A sweeper's hopper works under suction and empties through a full-width rear door. Its thin shell needs a firm, flat rim for the door to seal on.

- Shell end: 1,170 mm wide and 560 mm high outside, 2.5 mm sheet. The upper corners have a 52.5 mm outside radius, the lower ones are square. The floor is 3 mm plate. A chute plate is welded along the rim's lower edge.
- The door's foam packing touches a band from 4 to 30 mm inside the outline at the sides and top, and from 4 to 20 mm at the foot.
- Suction of 5 kPa presses the door on.
- The opening should be as large as the seal allows, since wet sweepings slide out through it over the foot.
- Wet grit and salt pass over it daily.
- One per machine, 150 a year.

The seal wants one unbroken plane, so the rim is a single ring of 3 mm stainless 304, laser-cut in one piece, then welded round the shell's end and painted. Joined strips would leave a step at each corner for air to leak through.

The outline follows the shell. At the sides and top the ring is 35 mm wide, which holds the packing's band with 5 mm to spare inside. At the foot it's only 22 mm. That still covers the narrower band, and leaves a sill 19 mm above the floor plate. A thin layer of dirt will stay behind it; that's the price of a seal all round.

Suction presses the door on with 5 kPa × 0.655 m² = 3.3 kN, about 1 N per millimetre of rim. It acts some 17 mm in from the shell and bends the ring with only about 11 MPa. The opening's corners have a 25 mm radius, so that dirt doesn't pack there.

The part in CadQuery (millimetres):

```python
"""Hopper frame."""

import cadquery as cq

HOPPER_HALF = 585
HOPPER_H = 560
HOPPER_T = 2.5
HOPPER_R = 50
PLATE_T = 3


def oblong(x0, x1, y0, y1, t):
    return (
        cq.Workplane("XY")
        .center((x0 + x1) / 2, (y0 + y1) / 2)
        .rect(x1 - x0, y1 - y0)
        .extrude(t / 2, both=True)
    )


plate = (
    oblong(-HOPPER_HALF, HOPPER_HALF, 0, HOPPER_H, PLATE_T)
    .edges("|Z and >Y")
    .fillet(HOPPER_R + HOPPER_T)
)
opening = (
    oblong(35 - HOPPER_HALF, HOPPER_HALF - 35, 22, HOPPER_H - 35, 2 * PLATE_T)
    .edges("|Z")
    .fillet(25)
)

result = plate.cut(opening)
```
